A cooled sample store needs a panel between its cold inner box and its outer side skin, to keep heat out at 15 °C below the room. Measure from the skin's inner face, the top of the floor sheet and the rear of the front frame. The cold wall stands 17.7 mm in, with screw heads 1.65 mm high on it. Two ribs on it, 8.4 mm wide and centred 60.5 and 190.5 mm up, run front to rear and come within 9.3 mm of the skin. The lid is 213 mm up and the cold rear plate 304 mm back. Skin and floor meet in a bend of 1.5 mm inner radius. The panel is glued to the skin, a 1.5 mm aluminium sheet that one screw at mid-height holds at its front edge and one at its rear. The panel carries no load but may meet condensation; 1600 are needed a year.

The panel has to fill a gap that is plain but for two ribs, and leak little heat, so it is a flat slab with two grooves, cut from soft foam board. The foam must be closed-cell: an open one would soak up condensation and stop insulating. At 303 × 211 × 15 mm and 0.035 W/m K it would pass 0.035 × 0.064 × 15 / 0.015 = 2.2 W without the grooves, and passes 2.4 W with them.

The 15 mm thickness leaves 2.7 mm to the cold wall, which clears the screw heads. At the two ribs a plain slab would be 5.7 mm too thick, and squeezed from 15 to 9.3 mm. Rigid board would hold the skin off there, and even soft closed-cell foam would push back with roughly 0.03 N/mm²: 2 × 8.4 × 303 × 0.03 = 150 N, enough to bow the skin outward by millimetres. So two grooves 12 mm wide and 6 mm deep run from front to rear in the face toward the cold wall, centred 58.8 and 188.8 mm above the lower edge. They clear each rib by 1.8 mm above and below, and leave 9 mm of foam in the 9.3 mm gap; where the board runs a little thick, soft foam gives way. They add 0.035 × 2 × 0.012 × 0.303 × 15 × (1 / 0.009 − 1 / 0.015) = 0.17 W to the leak. Turned end for end, the same panel fits the left side; the groove that lies nearer an edge goes at the top.

The lower edge starts 1.7 mm above the floor, clear of the skin's bend. The front and rear edges have 0.5 mm each and the top 0.2 mm, so the edges need no trimming and leave almost no path for air.

The part in OpenSCAD (millimetres):

```openscad
// Insulation, as on the right side: the skin's inner face is at x = 7.5, the rear of the front frame at y = 14.5 and the top of the floor sheet at z = 9.5.

$fn = 96;

SHEET = 1.5;
BEAM_Z = 240;
CLAMP_H = 16;
CLAMP_Z = BEAM_Z - CLAMP_H;
STACK_BOTTOM = 8;
FRAME_BACK = 14.5;
LINER_BACK = 318.5;
INSULATION_T = 15;
RIBS_Z = [70, 200];  // the middles of the cold wall's ribs
GROOVE_W = 12;
GROOVE_DEEP = 6;
LID_Z = CLAMP_Z - SHEET;
eps = 0.01;

// A box from one corner to the opposite one.
module block(low, high) {
    translate(low) cube(high - low);
}

difference() {
    block([-INSULATION_T / 2, FRAME_BACK + 0.5, STACK_BOTTOM + 3.2],
          [INSULATION_T / 2, LINER_BACK - 0.5, LID_Z - 0.2]);
    for (z = RIBS_Z)  // grooves in the face toward the cold wall
        block([-INSULATION_T / 2 - eps, FRAME_BACK, z - GROOVE_W / 2],
              [GROOVE_DEEP - INSULATION_T / 2, LINER_BACK, z + GROOVE_W / 2]);
}
```
